Please design a cover for the open T-slot along the outside of a conveyor's side rail. It hides screw heads and keeps dirt out, and it must pull out by hand when the frame is serviced. It carries no load.

Measured from the rail's drive end, the slot is free from 307 mm, where a motor bracket may reach, to the rail's other end at 1,920 mm. The slot is 8 mm wide through a lip 2.5 mm thick, and 16.5 mm wide behind it. At six places the lip is opened to 10.5 mm diameter for screws. The nearest screw head lies 4.3 mm below the rail's face. A cap's edge comes within 7 mm of the slot's centreline.

Indoors, dry. We need 400 a year.

A cover that snaps in and pulls out by hand wants a soft material and one constant section, so this is extruded TPE, cut to length.

The face is 12 mm wide and 1.2 mm thick. That covers the 10.5 mm screw openings with 0.75 mm to spare on each side and stays 1 mm clear of the cap.

Two legs, 1 mm thick and 7.9 mm over their outsides, enter the 8 mm slot. Their barbs measure 8.9 mm across, so each catches about 0.5 mm behind the lip, and sloped tips squeeze them together on the way in. The legs reach 4.2 mm deep, just short of the nearest screw head.

The length is 1,611 mm in a room of 1,613 mm, so a small cutting error doesn't make it buckle.

The model, in OpenSCAD:

```openscad
/*
Near slot strip.

x runs along the slot from the start of its free length, 307 mm from the rail's drive end;
y runs into the slot from the rail's outer face, and z across it from its centreline.
*/

$fn = 96;

LENGTH = 1920;
WALL = 2.5;
SLOT_W = 8;
STRIP_W = 12;
STRIP_T = 1.2;
STRIP_GAP = 1;  // room for a slot strip to grow in the warmth
SLIDE = 6;  // the bracket goes so far along the T-slot as the chain wears
BRACKET_X = 247.5;
BRACKET_W = 107;
NEAR_STRIP_FROM = BRACKET_X + BRACKET_W / 2 + SLIDE;

module strip_section() {
    leg = SLOT_W / 2 - 0.05;
    tip = WALL + 1.7;
    half = [
        [0, leg - 1], [tip, leg - 1], [tip, leg - 0.3], [WALL + 0.5, leg + 0.5], [WALL, leg],
        [0, leg], [0, STRIP_W / 2], [-STRIP_T / 2, STRIP_W / 2], [-STRIP_T, STRIP_W / 2 - 1.5]
    ];
    polygon(concat(half, [for (i = [len(half) - 1 : -1 : 0]) [half[i][0], -half[i][1]]]));
}

room = LENGTH - NEAR_STRIP_FROM;

module strip() {
    translate([STRIP_GAP, 0, 0])
        rotate([90, 0, 90])
            linear_extrude(height = room - 2 * STRIP_GAP)
                strip_section();
}

strip();
```
